- Covers the control cabinet of a food conveyor that is hosed daily. Water must run off toward the front and drip clear of the door.
- Datum: cabinet's lower back edge; f forward, z up.
- Cabinet: 230 wide, 165 deep, back wall up to z 492. Its side walls will be cut to suit the roof.
- Door: face at f 191, top at z 343. It swings open under the roof.
- A control plate on one side wall reaches z 446 as far as f 95, then slopes to z 417 at f 157. The roof must pass above it.
- The conveyor's side plate stands 72 behind the back wall; its lower edge is at z 547.
- No load but the hose.
- 30 a year.

One sheet of 1.5 mm stainless 304 with two folds does the job, welded on all round, with no seam on top.

From just in front of the back wall the roof falls at 25°. That is steep enough for water and crumbs to slide off, and it still passes about 4 mm above the control plate. A roof 2° steeper would cut into it.

The eave is at f 202, 11 mm in front of the door's face. There the sheet turns straight down for 25 mm as a drip edge, so water falls ahead of the door. The edge ends at z 375 and leaves 32 mm for the door to swing beneath.

At the back the sheet runs on 28 mm past the wall and shelters it. If the sheet were level from its rear edge to the first fold, 33 mm, water would stand there or run off the back and have to be wiped dry. So the first fold is bent by only 20°, and this strip falls forward at 5° onto the main slope. Its rear edge lies 3 mm above the fold, still far below the side plate, and the weld closes the 0.4 mm that opens over the back wall. At 236 mm the roof stands 3 mm over each side wall, room for the weld underneath.

The part in CadQuery (millimetres):

```python
"""Cabinet roof. The origin is in the middle of the cabinet's lower back edge; y points backward, so f is -y."""

import math
import cadquery as cq

SHEET = 1.5
CABINET_W = 230
CABINET_H, ROOF_SLOPE, ROOF_REACH, ROOF_LIP, ROOF_TAIL, ROOF_OVER = 492, 25, 202, 25, 28, 3
TAIL_SLOPE = 5  # behind the first fold, so that water runs forward there too


def roof_line(lift=0):
    """y and z of the roof's underside from back to drip edge, or of a line so far outside it."""
    slope, tail, ridge = math.radians(ROOF_SLOPE), math.radians(TAIL_SLOPE), -5
    rise, mitre = (ROOF_TAIL - ridge) * math.tan(tail), lift / math.cos((slope - tail) / 2)
    eave = CABINET_H - (ROOF_REACH + ridge) * math.tan(slope)
    return [(ROOF_TAIL - lift * math.sin(tail), CABINET_H + rise + lift * math.cos(tail)),
            (ridge - mitre * math.sin((slope + tail) / 2), CABINET_H + mitre * math.cos((slope + tail) / 2)),
            (-ROOF_REACH - lift, eave + lift * math.tan(math.pi / 4 - slope / 2)), (-ROOF_REACH - lift, eave - ROOF_LIP)]


under = roof_line()
over = roof_line(SHEET)
half_width = CABINET_W / 2 + ROOF_OVER

result = (
    cq.Workplane("YZ", origin=(-half_width, 0, 0))
    .polyline(under + over[::-1])
    .close()
    .extrude(2 * half_width)
)

# bends at the ridge and the eave
for line, radius in ((under, SHEET), (over, 2 * SHEET)):
    for y, z in line[1:3]:
        result = result.edges(cq.selectors.NearestToPointSelector((0, y, z))).fillet(radius)
```
